This connecting rod shares a crankpin with a second rod, in the same plane, and must straddle it. Datum: the crankpin's axis and the rods' mid-plane.

The other rod's eye is 19 mm wide and 36 mm in radius, and its shank swings 32.5° to 57.5° from yours. That shank is 16 mm thick; its sides, run on to the centres of its two bores, are 24 mm and 14 mm apart, and 80 mm radii blend them into the eye. Your rod runs on two rows of 5 × 10 mm rollers on a 42.4 mm pin, centred 16 mm either side of the plane, in cages 12.6 mm wide. Thrust washers stand at ±22.48 mm. More than 72 mm from the pin, the shank passes between counterweights at ±10.5 mm. The piston pin is 23.55 mm, at 195 mm centres, and gets only splashed oil.

Gas pushes with 40 kN; inertia pulls with 15 kN at 5,500 rpm. The rod can be threaded over the pin's end, so it needn't open. Make 40,000 a year.

Both bores are roller or sliding tracks, so the rod is one piece of 16MnCr5: forged, machined, carburised and ground. With no need to open, it has no joint across its tracks.

The big end is 44.6 mm wide, which leaves 0.36 mm between the washers. A 19.3 mm slot gives the other rod 0.3 mm of side play and leaves two 12.65 mm arms, each wide enough for its cage. Their 52.42 mm bores are cut in one set-up to stay in line. The slot's floor has a blunt nose 45 mm from the pin and sweeps back on both sides, so the other shank can close to 29°. It has 4 mm radii at the flanks.

The shank is a 16 mm I-section, 2.5 mm clear of each counterweight. Its 6 mm web thickens toward the big end in an R40 sweep, without a step. The small end has a 23.57 mm bore and tapers to about 10 mm at the top, so that splash reaches the piston pin.

CAD program (CadQuery, mm):

```python
"""Fork rod. The slot takes the blade's eye; its crotch is the blade's stop on either side."""

import math
import cadquery as cq

CHAMFER = 0.5
PIN_D = 42.4
ROLLER_D = 5
RADIAL_PLAY = 0.02
BIG_BORE = PIN_D + 2 * ROLLER_D + RADIAL_PLAY
ROD_L = 195
SMALL_EYE_D, SMALL_BORE, SMALL_BLEND = 32, 23.57, 25  # runs on a 0.927 in piston pin with 0.024 of play
SMALL_W, SMALL_TOP_W = 23, 10  # tapered, so that splash oil reaches the piston pin
SMALL_RAMP, SMALL_PEAK = 18, 11.5  # before the small end's centre
SHANK_ROOT_W, SHANK_TIP_W, SHANK_T = 24, 14, 16  # widths as run on to the two centres
ROD_DRAFT, ROD_EDGE, RAMP_R = 6, 2, 8
RECESS_END, RECESS_ROOT_W, RECESS_TIP_W = 170.5, 12.5, 7
RECESS_DRAFT, RECESS_FILLET, RECESS_EDGE, WEB_T = 15, 2, 1, 6
RUNOUT_R, RUNOUT_L = 40, 24  # the web thickens in a long sweep toward the big end
BIG_EYE_D, BIG_BLEND = 72, 80
EYE_STOCK, EYE_FLAT = 1.2, 33  # milled off the forged big end
FORK_W, FORK_RAMP, FORK_RECESS, SLOT_W = 44.6, 70, 70, 19.3
SLOT_CUTTER_D, SLOT_PATH_R, SLOT_PATH_END = 125, 50.5, 89  # the cutter's arcs form the crotch
CROTCH_X, CROTCH_FILLET = 45, 4  # its blunt nose, and the radius to both flanks


def polar(radius, angle):
    return radius * math.cos(math.radians(angle)), radius * math.sin(math.radians(angle))


def between(x_min, x_max):
    """Selects the corners of a sketch that lie between two x positions."""
    return cq.selectors.BoxSelector((x_min, -BIG_EYE_D, -1), (x_max, BIG_EYE_D, 1))


def rim(faces):
    """The edges around a patch of adjoining faces."""
    edges = [edge for face in faces.vals() for edge in face.Edges()]
    return [edge for edge in edges if sum(edge.isSame(other) for other in edges) == 1]


def recess(start):
    """The room between a shank's flanges: a drafted trough whose floor runs out toward the big end."""
    lean = (SHANK_T - WEB_T) / 2 * math.tan(math.radians(RECESS_DRAFT))
    root, tip = RECESS_ROOT_W / 2 - lean, RECESS_TIP_W / 2 - lean
    slope = math.degrees(math.asin((root - tip) / (RECESS_END - start)))

    def outline(height):
        """The trough's section at a height above the web, widened by the draft."""
        z = WEB_T / 2 + height
        spread = height * math.tan(math.radians(RECESS_DRAFT))
        narrow = cq.Edge.makeCircle(
            tip + spread, cq.Vector(RECESS_END, 0, z), cq.Vector(0, 0, 1), slope - 90, 90 - slope
        )
        x = start - spread
        y = root + spread * (1 + math.sin(math.radians(slope))) / math.cos(math.radians(slope))
        sides = cq.Wire.makePolygon(
            [narrow.endPoint(), cq.Vector(x, y, z), cq.Vector(x, -y, z), narrow.startPoint()]
        )
        return cq.Wire.assembleEdges([narrow, *sides.Edges()])

    runout_section = cq.Sketch().rect(ROD_L, 3 * RUNOUT_R).vertices().fillet(RUNOUT_R).reset()
    runout = (
        cq.Workplane(
            "XZ", origin=(start + RUNOUT_L - RUNOUT_R + ROD_L / 2, SHANK_ROOT_W, WEB_T / 2 + 1.5 * RUNOUT_R)
        )
        .placeSketch(runout_section)
        .extrude(2 * SHANK_ROOT_W)
    )
    trough = cq.Workplane(obj=cq.Solid.makeLoft([outline(0), outline(SHANK_T)])).intersect(runout)
    floor = rim(trough.faces().filter(lambda face: face.normalAt().z < -0.5))
    return trough.newObject([edge for edge in floor if edge.Center().x > start]).fillet(RECESS_FILLET).clean()


def rod_forging(eye_width, ramp_end, recess_start):
    """A rod as forged: a drafted I-section shank between two solid eyes, parted at z = 0."""
    eye, shank, top = eye_width / 2 + EYE_STOCK, SHANK_T / 2, ROD_L + SMALL_EYE_D / 2
    plan = (
        cq.Sketch()
        .circle(BIG_EYE_D / 2)
        .polygon([(0, -SHANK_ROOT_W / 2), (ROD_L, -SHANK_TIP_W / 2), (ROD_L, SHANK_TIP_W / 2),
                  (0, SHANK_ROOT_W / 2), (0, -SHANK_ROOT_W / 2)])
        .push([(ROD_L, 0)])
        .circle(SMALL_EYE_D / 2)
        .reset()
        .clean()
        .vertices(between(0, BIG_EYE_D / 2 - 1))
        .fillet(BIG_BLEND)
        .reset()
        .vertices(between(ROD_L / 2, ROD_L))
        .fillet(SMALL_BLEND)
        .reset()
    )
    side = (
        cq.Sketch()
        .polygon([(-BIG_EYE_D, 0), (top + 1, 0), (top + 1, SMALL_TOP_W / 2), (ROD_L - SMALL_PEAK, SMALL_W / 2),
                  (ROD_L - SMALL_RAMP, shank), (ramp_end, shank), (EYE_FLAT, eye), (-BIG_EYE_D, eye), (-BIG_EYE_D, 0)])
        .vertices(between(0, ROD_L))
        .fillet(RAMP_R)
        .reset()
    )
    rod = (
        cq.Workplane("XY")
        .placeSketch(plan)
        .extrude(FORK_W / 2 + 2 * EYE_STOCK, taper=ROD_DRAFT)
        .intersect(cq.Workplane("XZ", origin=(0, BIG_EYE_D, 0)).placeSketch(side).extrude(2 * BIG_EYE_D))
    )
    crown = rim(rod.faces().filter(lambda face: face.normalAt().z > 0.5))
    rod = rod.newObject(crown).fillet(ROD_EDGE).clean().cut(recess(recess_start))
    flange = rod.faces("|Z").filter(lambda face: len(face.innerWires()) > 0).val()
    rod = rod.newObject(flange.innerWires()).edges().fillet(RECESS_EDGE).clean()
    return rod.mirror("XY", union=True)


def machined_rod(eye_width, ramp_end, recess_start):
    bores = (
        cq.Workplane("XY")
        .circle(BIG_BORE / 2)
        .moveTo(ROD_L, 0)
        .circle(SMALL_BORE / 2)
        .extrude(eye_width, both=True)
    )
    return (
        rod_forging(eye_width, ramp_end, recess_start)
        .intersect(cq.Workplane("XY").box(4 * ROD_L, 4 * BIG_EYE_D, eye_width))
        .cut(bores)
    )


rod = machined_rod(FORK_W, FORK_RAMP, FORK_RECESS)
rod = rod.cut(cq.Workplane("XY").box(2 * CROTCH_X, 2 * BIG_EYE_D, SLOT_W).edges("|Y").fillet(CROTCH_FILLET))

cutter = cq.Workplane("XY").cylinder(SLOT_W, SLOT_CUTTER_D / 2).edges("%CIRCLE").fillet(CROTCH_FILLET)
for angle in (SLOT_PATH_END, -SLOT_PATH_END):
    rod = rod.cut(cutter.translate((*polar(SLOT_PATH_R, angle), 0)))

# both ends of the big bore in each of the fork's tines
result = (
    rod.edges("%CIRCLE")
    .filter(lambda edge: abs(edge.radius() - BIG_BORE / 2) < 1e-4)
    .chamfer(CHAMFER)
)
```
